- Closes the dry motor room of a pool robot and carries the pump motor. 20,000 a year.
- x from the middle, y forward, z up from the ground, mm.
- Room: opening x ±123.7, y -9.7 to 132.7, rim at z 133, flange 15 wide. A 2.5 mm O-ring runs 3.7 outside the opening, in a groove 1.9 deep.
- Supports inside, level with the rim: posts at (-62, 40) and (22, 58), and walls along y 88.5 from x ±24 outward.
- Pump motor: 50 across, 55 long, upright at (0, 17), face at z 152, with a centring collar 14 across and 2.5 high, and four M4 holes on a 36 circle. Its 8 mm shaft goes up into the water at 2,800 rpm.
- Cable sockets along y 78: M12 at x 0; M8 at x 22, -22, -47 and -73.
- Two drive motors, 36 across, lie in the room along x at y 111.3, z 111.1, from x ±14 to ±98. Their tails rest in cradles at x ±30, and the cover keeps them down there with 0.3 of play.
- A pump tube needs posts to z 164.6 at x ±34, y -11 and 45. A suction hood rests on ridges at z 142.5: along x ±120.7 from y -22 to 0, in to x ±86, forward to y 60 and across.
- Outside: 39 kPa of pool water.

The load leads: 0.039 x 255 x 150 = 1,490 N inside the O-ring. A flat plate would bow between its supports and lift off the O-ring.

- The plate is 3 thick, with a grid of ribs up to z 142.5. Some of them double as the ridges for the hood.
- Sixteen screws outside the O-ring, at most 80 apart, hold the flange down.
- The motor hangs in a dome with a 3.5 roof, so it stands partly above the plate and the room below stays low. The four motor screws need sealing washers, as their holes pass into the water.
- Above the dome a neck, bored 17.9, takes two 8 x 18 x 5 lip seals one behind the other; the second still holds when grit has worn the first.
- Socket holes are 0.3 over their threads.
- PC-ABS, injection moulded: tough, and true enough for a sealing face. All holes run upward, so the mould needs no slides.

The part in build123d (millimetres):

```python
"""Housing cover."""

import math
from build123d import *

GAP = 0.3
ROOT_R = 0.8
PILOT = {2.9: 2.3, 3.5: 2.8, 4.2: 3.3}  # tapping screws: cored hole,
CLEAR = {2.9: 3.4, 3.5: 4.1, 4.2: 4.8}  # clearance hole
AXLE_Y, AXLE_Z = 140, 74.5
MODULE = 1.5
Z_PINION = 17
Z_SUN = 45
Z_RING = 79
GEAR_REACH = MODULE * (Z_PINION + Z_SUN) / 2
BRUSH_ANGLE = -10.5 * 360 / Z_RING
PINION_ANGLE = BRUSH_ANGLE + 22 * 360 / Z_SUN
MOTOR_Y, MOTOR_Z = (c + GEAR_REACH * f(math.radians(PINION_ANGLE)) for c, f in ((AXLE_Y, math.cos), (AXLE_Z, math.sin)))
UNIT = (123, -9, 132, 6)  # inside of the housing at its floor: half width, y, y, corner radius
UNIT_WALL = 3
UNIT_TOP_Z = 133
UNIT_FLANGE = 15
UNIT_RIB_Z = 142.5
CRADLE_X = 30
UNIT_RING = [(40, -20), (100, -20), (134, 10), (134, 48), (134, 86), (128, 139), (80, 143), (27, 143)]
MOTOR_D = 36
CROSS_WALL_Y = 88.5
SOCKETS, SOCKET_ROW_Y = {"battery": (0, 12), "charger": (22, 8), "panel": (-22, 8), "sonar": (-47, 8), "electrode": (-73, 8)}, 78  # in the cover: x, thread
PUMP_Y = 17
PUMP_D = 50
PUMP_FACE_Z = 152
PUMP_BOLTS = 36
TOWER_Z = 166.8
TOWER_FEET = [(x, y) for x in (34, -34) for y in (28, -28)]
HOOD_X = 121.5
HOOD_STEP_Y = 1
HOOD_NOSE = (87, 61)
HOOD_WALL = 2.2
CUT = Mode.SUBTRACT
SIDES = (1, -1)
INSIDE = -1
ANYWHERE = (-1000, 1000)


def tan(degrees):
    return math.tan(math.radians(degrees))


def polar(r, degrees, centre=(0, 0)):
    return centre[0] + r * math.cos(math.radians(degrees)), centre[1] + r * math.sin(math.radians(degrees))


def spot(axis, h, u, v):
    """The point at h along an axis; u and v are the other two coordinates, in the order x, y, z."""
    return Vector({"x": (h, u, v), "y": (u, h, v), "z": (u, v, h)}[axis])


def rect(u0, u1, v0, v1, r=0):
    return [(u0, v0, r), (u1, v0, r), (u1, v1, r), (u0, v1, r)]


def pairs(places):
    return [(s * p[0], *p[1:]) for p in places for s in SIDES]


def outline(axis, h, corners, grow=0):
    """A sketch at h along an axis: corners (u, v) or (u, v, radius), offset outward by grow."""
    flat = [Vector(c[0], c[1]) for c in corners]
    hand = math.copysign(1, sum(a.cross(b).Z for a, b in zip(flat, flat[1:] + flat[:1])))
    place, bends = lambda p: spot(axis, h, p.X, p.Y), []
    for k, corner in enumerate(corners):
        into, out = (flat[k] - flat[k - 1]).normalized(), (flat[(k + 1) % len(flat)] - flat[k]).normalized()
        turn = math.atan2(into.cross(out).Z, into.dot(out))
        p = flat[k] + Vector(into.Y + out.Y, -into.X - out.X) * (hand * grow / (1 + into.dot(out)))
        r = max(corner[2] + grow * hand * math.copysign(1, turn), 0.3) if corner[2:] and corner[2] else 0
        leg = r * math.tan(abs(turn) / 2)
        bends.append([p - into * leg, p + (out - into).normalized() * (r / math.cos(turn / 2) - r), p + out * leg] if r else [p])
    edges = []
    for bend, after in zip(bends, bends[1:] + bends[:1]):
        edges += [Edge.make_three_point_arc(*map(place, bend))] if bend[1:] else []
        edges += [Edge.make_line(place(bend[-1]), place(after[0]))] if (after[0] - bend[-1]).length > 1e-5 else []
    return Face(Wire(edges))


def stack(axis, corners, levels):
    """A ruled loft of one outline through levels (h, grow)."""
    return Solid.make_loft([outline(axis, h, corners, grow).outer_wire() for h, grow in levels], ruled=True)


def prism(axis, corners, a, b, draft=0, grow=0):
    """An outline extruded from a to b, narrowing by draft degrees."""
    if draft:
        return stack(axis, corners, [(a, grow), (b, grow - abs(b - a) * tan(draft))])
    return Solid.extrude(outline(axis, a, corners, grow), spot(axis, b - a, 0, 0))


def turned(axis, at, profile):
    """A revolve about an axis through at, of the closed profile (h, diameter[, corner radius])."""
    section = outline("y", 0, [(p[1] / 2, p[0], *p[2:]) for p in profile])
    way = {"x": Plane.YZ, "y": Plane((0, 0, 0), (0, 0, 1), (0, 1, 0)), "z": Plane.XY}[axis]
    return Solid.revolve(Pos(spot(axis, 0, *at)) * way.location * section, 360, Axis(spot(axis, 0, *at), spot(axis, 1, 0, 0)))


def stepped(axis, at, *steps):
    """A solid round body through steps (h, diameter)."""
    return turned(axis, at, [(steps[0][0], 0), *steps, (steps[-1][0], 0)])


def pin(axis, at, a, b, d, draft=0):
    """A boss or hole, d across at a, narrowing toward b by draft degrees."""
    return stepped(axis, at, (a, d), (b, d - 2 * abs(b - a) * tan(draft)))


def pilot(axis, at, mouth, floor, screw):
    """The cored hole for a tapping screw, with its lead-in."""
    way = math.copysign(1, floor - mouth)
    return stepped(axis, at, (mouth - way * 0.2, PILOT[screw] + 1.2), (mouth + way * 0.4, PILOT[screw]), (floor, PILOT[screw] - min(abs(floor - mouth) * 0.018, 0.7)))


def twins(*bodies):
    """Bodies of the right side, and their mirror images."""
    return [*bodies, *(b.mirror(Plane.YZ) for b in bodies)]


def corners(body, way=INSIDE, x=ANYWHERE, y=ANYWHERE, z=ANYWHERE, least=0):
    """The edges of a body's sharp inside or outside corners that lie within limits (those of x hold on both sides) and are longer than least."""
    within = lambda p: all(low - 0.01 <= v <= high + 0.01 for v, (low, high) in zip((abs(p.X), p.Y, p.Z), (x, y, z)))
    normals, found = {}, ShapeList()
    for face in body.faces():
        for edge in face.edges().filter_by(lambda e: all(within(e @ t) for t in (0, 0.3, 0.7, 1)) and e.length > least):
            normal = face.normal_at(edge @ 0.5)
            if way * normal.cross(normals.setdefault(edge, normal)).dot(edge % 0.5) > 0.5:
                found.append(edge)
    return found


def boss(at, foot, root, screw):
    return pin("z", at, foot, root, 2 * screw + 0.4, -0.6)


def frame(size):
    """A symmetric rounded rectangle from half width, y, y and radius."""
    return rect(-size[0], size[0], *size[1:])


def slot(length, width, u=0, v=0):
    return rect(u - length / 2, u + length / 2, v - width / 2, v + width / 2, min(length, width) / 2)


def pump_bolts():
    return [polar(PUMP_BOLTS / 2, 90 * k) for k in range(4)]


def tower_feet():
    return [(x, PUMP_Y + y) for x, y in TOWER_FEET]


top, roof, at = UNIT_TOP_Z + UNIT_WALL, PUMP_FACE_Z + 3.5, (0, PUMP_Y)
rib = lambda x0, x1, y0, y1: prism("z", rect(x0 - 1, x1 + 1, y0 - 1, y1 + 1), top - 1, UNIT_RIB_Z, 1)
(nose_x, nose_y), side = (v - 1 for v in HOOD_NOSE), HOOD_X - 0.8
ribs = [rib(-112, 112, nose_y, nose_y), *twins(*(rib(x, x, -11, 134) for x in (34, 60, nose_x, 112)), *(rib(0 if y > 90 else 34, 112, y, y) for y in (30, 93, 126)),
                                               rib(34, side, HOOD_STEP_Y - 1, HOOD_STEP_Y - 1), rib(side, side, -22, HOOD_STEP_Y - 1))]  # the suction hood shuts on some of them
ribs += twins(prism("z", slot(2, 16, CRADLE_X, MOTOR_Y), UNIT_TOP_Z + 1, MOTOR_Z + MOTOR_D / 2 + GAP, 1))  # over the motors' tails
with BuildPart() as cover:
    add(prism("z", frame(UNIT), UNIT_TOP_Z, top, 1, UNIT_FLANGE + 0.5))
    add([*ribs, prism("z", frame(UNIT), UNIT_TOP_Z, UNIT_TOP_Z - 2, 3, 0.4).cut(prism("z", frame(UNIT), UNIT_TOP_Z + 1, UNIT_TOP_Z - 3, 0, -1.6), prism("z", rect(-20, 20, -20, 0), 120, 140), prism("z", rect(-130, 130, CROSS_WALL_Y - 2, 150), 120, 140)),  # spigot
         turned("z", at, [(top - 1, 0), (top - 1, PUMP_D + 9), (roof, PUMP_D + 8.4, 3.5), (roof, 24), (roof + 11, 23.6), (roof + 11, 0)]),
         *(boss(p, TOWER_Z - HOOD_WALL, top - 1, 3.5) for p in tower_feet())])
    fillet(corners(cover.part, z=(top, UNIT_RIB_Z)), ROOT_R)
    add([stepped("z", at, (UNIT_TOP_Z - 1, PUMP_D + 3), (PUMP_FACE_Z, PUMP_D + 2.4, 1.1), (PUMP_FACE_Z, 14.1), (roof, 14.1), (roof, 17.9), (roof + 10.3, 17.9), (roof + 11.2, 19.4)),
         *(pin("z", (x, PUMP_Y + y), PUMP_FACE_Z - 1, roof + 1, 4.3) for x, y in pump_bolts()), *(pin("z", (x, SOCKET_ROW_Y), UNIT_TOP_Z - 1, top + 1, d + 0.3) for x, d in SOCKETS.values()),
         *(pin("z", p, UNIT_TOP_Z - 1, top + 1, CLEAR[3.5]) for p in pairs(UNIT_RING)), *(pilot("z", p, TOWER_Z - HOOD_WALL, top + 2, 3.5) for p in tower_feet())], mode=CUT)

result = cover.part
```
